The shelves of our lab fridge hang on rails, and the rails hook into slotted uprights on the side walls. Each wall has a front and a rear row, 537 apart, and each row has two uprights, mounted 702 apart centre to centre. That makes 16,000 a year. I'd like one part for all eight places.

The wall is thin stainless sheet with M4 threads, two per upright, 600 apart and 20.5 behind the line of the hooks. The rails' backs stand 12 from the wall. A rail's front hook is 10 wide and 9 long and points down. Its rear hook is 10 high and 9 long and points backwards, and only 1.4 is free between it and the rail's back.

Users move shelves without tools, in steps of about 25. A loaded shelf weighs 590 N. Drawn out by 300, it puts 590 x 566 / 537 / 2 = 311 N on each front hook. Everything gets wiped with 70% ethanol and rinsed.

16,000 pieces of 690 come to 11 km of one section a year, which suits roll forming from punched strip. Stainless 304 stands the ethanol and rinsing without a coating that hooks would scratch.

The section is a channel, 25 wide and 12 deep, which holds the slotted face at the rails' distance and leaves room for hooks behind it. One leg turns out into a 16 mm foot that takes the screws, so their heads stay clear of the rails. The part is symmetrical about its mid-length, so turning it end for end fits it to the other wall.

The sheet is 1 thick and leaves the rear hook 0.4 of play. A front hook presses on its slot with 311 / (10 x 1) = 31 MPa.

Each slot is 11 wide and 13 high and accepts either hook. There are 24, at a pitch of 27. The mounting distance of 702 is 26 pitches, so both uprights of a row keep the same rhythm, with one step of 81 where they meet.

CAD program (build123d, mm):

```python
"""Upright."""

from build123d import *

W = 697
X = W / 2
WALL = 76
LINER_X = X - WALL
CLEAR = 4.8
UPRIGHT_L, UPRIGHT_W, UPRIGHT_D, UPRIGHT_T, UPRIGHT_FOOT, UPRIGHT_YS, UPRIGHT_ZS = 690, 25, 12, 1, 16, (-285, 252), (608, 1310)
SLOT_W, SLOT_H, SLOT_PITCH, SLOTS, UPRIGHT_SCREWS = 11, 13, 27, 24, 600
HOOK_W = 10
HOOK_SEAT = 3
RAIL_X = LINER_X - UPRIGHT_D
UPRIGHTS = [Location((s * RAIL_X, y, z - lower), (0, -90 * s, 0)) for s in (-1, 1) for y, lower in zip(UPRIGHT_YS, (0, HOOK_W - HOOK_SEAT)) for z in UPRIGHT_ZS]
UPRIGHT_SCREW_SEATS = [p * Pos(x * UPRIGHT_SCREWS / 2, (UPRIGHT_W + UPRIGHT_FOOT) / 2, UPRIGHT_T - UPRIGHT_D) for p in UPRIGHTS for x in (-1, 1)]


def fold(plane, section, length, t, r):
    """Sheet folded along a middle line with inside radius r, reaching equally to both sides of the plane."""
    with BuildPart() as p:
        with BuildSketch(plane):
            with BuildLine():
                FilletPolyline(*section, radius=r + t / 2)
            trace(line_width=t)
        extrude(amount=length / 2, both=True)
    return p.part


def pierce(place, seats, d, depth=20):
    """Holes on the axes of the seats, in the piece that is being built and that stands at place."""
    with Locations(*[place.inverse() * s for s in seats]):
        Cylinder(d / 2, 2 * depth, mode=Mode.SUBTRACT)


y, z = (UPRIGHT_W - UPRIGHT_T) / 2, UPRIGHT_T / 2
with BuildPart() as p:
    add(fold(Plane.YZ, [(-y, -UPRIGHT_D), (-y, -z), (y, -z), (y, z - UPRIGHT_D), (UPRIGHT_W / 2 + UPRIGHT_FOOT, z - UPRIGHT_D)], UPRIGHT_L, UPRIGHT_T, UPRIGHT_T))
    with GridLocations(SLOT_PITCH, 0, SLOTS, 1):
        Box(SLOT_H, SLOT_W, 4, mode=Mode.SUBTRACT)
    pierce(UPRIGHTS[0], UPRIGHT_SCREW_SEATS[:2], CLEAR)

result = p.part
```
